This pillar ties the floor plate of a delivery robot to the two plates above it, and anchors a suspension damper. Heights are from the top of the floor plate, on the pillar's axis.

- Floor plate: 4.76 mm thick, with a 12 mm hole.
- Middle plate: underside at 194.1, 2.66 mm thick, 16.2 mm hole.
- A spacer sleeve stands on the middle plate, 16 mm bore and 39.2 mm long. The top plate lies on it and must be clamped there.
- Damper: its upper eye is 14 mm across and 11.6 mm wide, on a shoulder screw with a 12 mm long shoulder and an M6 thread 11 mm long. The screw's axis is level, at 178. Its shoulder seats 8 mm from the pillar's axis. The damper runs down and away at 37 degrees from the vertical. Measured from the screw's axis, it is an 8 mm neck for the first 26 mm, and 14 mm thick from 30 mm on.

The damper pushes with up to 400 N, and the plates with about 200 N. Dry, indoors. We need 600 a year, one shape for both sides.

The damper's eye sets the diameter. A flat 8 mm from the axis must be wider than the 14 mm eye. On 1 1/8 inch bar (28.6 mm) it comes out 23.7 mm wide; on 13/16 inch bar only 13 mm.

The flat runs 50 mm down from the shoulder, by which point the damper has leaned past the pillar's edge. The damper's thick part reaches 1 mm nearer the axis than the flat, but where it begins it is already past the flat's side edge. An M6 hole at 178 takes the shoulder screw.

The rest is turned from 6061-T6. An 11.8 mm pilot finds the floor plate. A shoulder at 194.1 carries the middle plate, and a 15.8 mm spigot goes up through plate and sleeve. It ends 0.3 mm below the sleeve's top, so the upper screw clamps the plates and not the spigot. Both ends are tapped M8, 22 mm deep. A 5 mm cross hole takes a bar that holds the post while they are tightened.

If the foot alone held it, the damper's level 239 N at 178 mm would give 19 MPa.

The part in FreeCAD (millimetres):

```python
"""Front post. A flat under its shoulder takes the damper's upper eye."""

import FreeCAD as App
import Part
from FreeCAD import Vector

SHEET = 2.66
WALL = 3
CORE = {3: 2.5, 4: 3.3, 5: 4.2, 6: 5, 8: 6.8}
UP = Vector(0, 0, 1)
DOWN = Vector(0, 0, -1)
FLOOR_Z = 34  # top of the bottom plate
SLOT_Z0, SLOT_Z1 = 234, 270  # heights above the ground; the second is the top plate's underside
MIDDLE_TOP = SLOT_Z0 - WALL - 0.2
MIDDLE_Z = MIDDLE_TOP - SHEET
ROCKER_Y = 120
ROCKER_W = 60
DAMPER_HEAD = (104, 212)
EYE_PIN = (8, 12, 11)
DAMPER_Y = ROCKER_Y - ROCKER_W / 2 - EYE_PIN[1] / 2
FRONT_POST_D = 9 * 25.4 / 8
SPIGOT_D = 16
POST_L = MIDDLE_Z - FLOOR_Z
SLEEVE_L = SLOT_Z1 - MIDDLE_TOP
POSTS = [(x, s * y) for x, y in ((DAMPER_HEAD[0], 70), (-222, 78)) for s in (1, -1)]
POST_FLAT, POST_FLAT_L = DAMPER_Y - EYE_PIN[1] / 2 - POSTS[0][1], 50  # seat of the damper on a front post: from its axis, and down from its shoulder
SPIGOT_L, SPIGOT_PLAY, PILOT_D, PILOT_L = SHEET + SLEEVE_L - 0.3, 0.2, 12, 4
TOMMY_D, TOMMY_Z = 5, 36  # cross hole by which the post is held while its screws are driven
END_THREAD = 22
END_DRILL = 27
LEAD_IN = 0.5


def zone(x0=-400, x1=400, y0=-400, y1=400, z0=-400, z1=1400):
    return Part.makeBox(x1 - x0, y1 - y0, z1 - z0, Vector(x0, y0, z0))


def seat(x, y, z, way=UP):
    """The place of a screw whose head bears at x, y, z and looks along way."""
    return App.Placement(Vector(x, y, z), App.Rotation(UP, way))


def holes(d, spots, reach=400):
    """Round holes along Y at (x, z) spots, to reach on both sides of the XZ plane."""
    return [Part.makeCylinder(d / 2, 2 * reach, Vector(x, -reach, z), Vector(0, 1, 0)) for x, z in spots]


def blind_hole(place, d, depth, drill, drilled):
    """A hole down the place's Z: opened to d so deep, over a drilled one that ends in its point."""
    section = [(0, 0), (d / 2, 0), (d / 2, -depth), (drill / 2, -depth), (drill / 2, -drilled), (0, -drilled - 0.3 * drill)]
    return turned(section).transformed(place.toMatrix())


def blind_thread(place, size, thread, drilled):
    return blind_hole(place, size, thread, CORE[size], drilled)


def turned(section):
    """The body that (radius, z) corners sweep about Z."""
    points = [Vector(r, 0, z) for r, z in section]
    face = Part.Face(Part.makePolygon(points + points[:1]))
    return face.revolve(Vector(0, 0, 0), Vector(0, 0, 1), 360)


def pillar(d, foot, shoulder, spigot, top):
    """A bar with a pilot for the bottom plate below and a spigot above, tapped at both ends."""
    pilot = (PILOT_D - SPIGOT_PLAY) / 2
    part = turned([
        (0, -PILOT_L),
        (pilot - LEAD_IN, -PILOT_L),
        (pilot, -PILOT_L + LEAD_IN),
        (pilot, foot),
        (d / 2, foot),
        (d / 2, shoulder),
        (spigot / 2, shoulder),
        (spigot / 2, top - LEAD_IN),
        (spigot / 2 - LEAD_IN, top),
        (0, top),
    ])
    for place in (seat(0, 0, top), seat(0, 0, -PILOT_L, DOWN)):
        part = part.cut(blind_thread(place, 8, END_THREAD, END_DRILL))
    return part


part = pillar(FRONT_POST_D, 0, POST_L, SPIGOT_D - SPIGOT_PLAY, POST_L + SPIGOT_L)
part = part.cut(zone(y0=POST_FLAT, z0=POST_L - POST_FLAT_L))
part = part.cut(holes(6, [(0, DAMPER_HEAD[1] - FLOOR_Z)]))
part = part.cut(holes(TOMMY_D, [(0, TOMMY_Z)]))

result = part.removeSplitter()
Part.show(result)
```
